- Holds glass plates by one edge on a moving table: up to 3 mm thick and 140 mm long.
- Datum: table centre and table face; x across, y along.
- Table: M4 threads at (0, ±46), 8 mm deep at y = -46 but only 5 mm at y = 46. The bar must come off with one hex key.
- Keep the M4 fixture holes at (±25, ±25) uncovered.
- Two sunk screw heads at (±9.5, -40) lie below the table face and may be covered.
- The plates are gripped by stocked M2 x 12 screws, turned with a screwdriver from the left side.
- Load: the plate's own weight and light handling, with the table flat or upright.
- Hire equipment, so edges must not cut. 200 a year.

A 140 mm edge needs support along its length, so the bar is 159 mm long with a slot from end to end. The slot is 4 mm wide and 10 mm deep, which leaves 1 mm beside the thickest plate. The bar is milled from 6061-T6, tumbled to take off sharp edges, and anodised.

Three M2 threads cross the 3 mm left wall, 3 mm below the top. The screws can close right onto the slot's far wall, so any thin plate is gripped. But their bare steel tips can chip or crack glass, so a strip of 0.4 mm polypropylene, folded round the plate's edge, lines both faces: with a 3 mm plate that takes 3.8 mm of the 4 mm slot. The strip comes with each bar, 140 mm long and 22 mm wide. It reaches 9.5 mm up each face of a 3 mm plate, past the tips, which press 6 to 8 mm above the slot's floor. The screws are still tightened only lightly. They sit at y = 0, -20 and -60, so a short plate belongs at that end.

The bar spans x = -22.5 to 5.5 and misses the fixture holes. Its M4 heads are sunk 8.5 mm, so 12 mm screws reach 4.5 mm into the table, within the shallower thread. A second, plain slot runs alongside, and an 80 mm notch is cut into the right side between the screws.

The 8 mm counterbores for the M4 heads reach x = 4. With the right side at x = 3.5 they would break 0.5 mm through it and leave thin edges of about 29 degrees, too keen to leave to tumbling. So the right side lies at x = 5.5, which leaves a 1.5 mm wall.

The part in CadQuery (millimetres):

```python
"""Clamp bar. Holds thin plates by their edge. z = 0 lies on the table."""

import cadquery as cq

CLEAR = {2.5: 2.9, 3: 3.4, 4: 4.5, 6: 6.6}
TABLE_CIRCLE = 92
BAR_L, BAR_T, BAR_LEFT, BAR_RIGHT = 159, 16, -22.5, 5.5  # leaves a 1.5 mm wall beside the counterbores
NOTCH_L, NOTCH_X = 80, -4
SLOT_W, SLOT_XS = 4, (-17.5, -9)  # takes a 3 mm plate with a 0.4 mm liner on both faces
SLOT_DEPTH = 10
BAR_CBORE_D, BAR_CBORE_DEPTH = 8, 8.5  # depth
CLAMP_H = 13
CLAMP_YS = (0, -20, -60)


def row(count, pitch):
    """Evenly spaced places about zero."""
    return [(k - (count - 1) / 2) * pitch for k in range(count)]


BAR_HOLES = [(0, y) for y in row(2, TABLE_CIRCLE)]

notch = cq.Workplane("XY", origin=(NOTCH_X, 0, 0)).box(
    BAR_RIGHT - NOTCH_X, NOTCH_L, BAR_T, centered=(False, True, False)
)

bar = (
    cq.Workplane("XY", origin=(BAR_LEFT, 0, 0))
    .box(BAR_RIGHT - BAR_LEFT, BAR_L, BAR_T, centered=(False, True, False))
    .cut(notch)
    .copyWorkplane(cq.Workplane("XY", origin=(0, 0, BAR_T)))
    .pushPoints([(x, 0) for x in SLOT_XS])
    .rect(SLOT_W, BAR_L)
    .cutBlind(-SLOT_DEPTH)
    .copyWorkplane(cq.Workplane("XY", origin=(0, 0, BAR_T)))
    .pushPoints(BAR_HOLES)
    .cboreHole(CLEAR[4], BAR_CBORE_D, BAR_CBORE_DEPTH)
)

clamp_holes = (
    cq.Workplane("YZ", origin=(BAR_LEFT, 0, CLAMP_H))
    .pushPoints([(y, 0) for y in CLAMP_YS])
    .circle(2 / 2)
    .extrude(SLOT_XS[0] - BAR_LEFT)
)

result = bar.cut(clamp_holes)
```
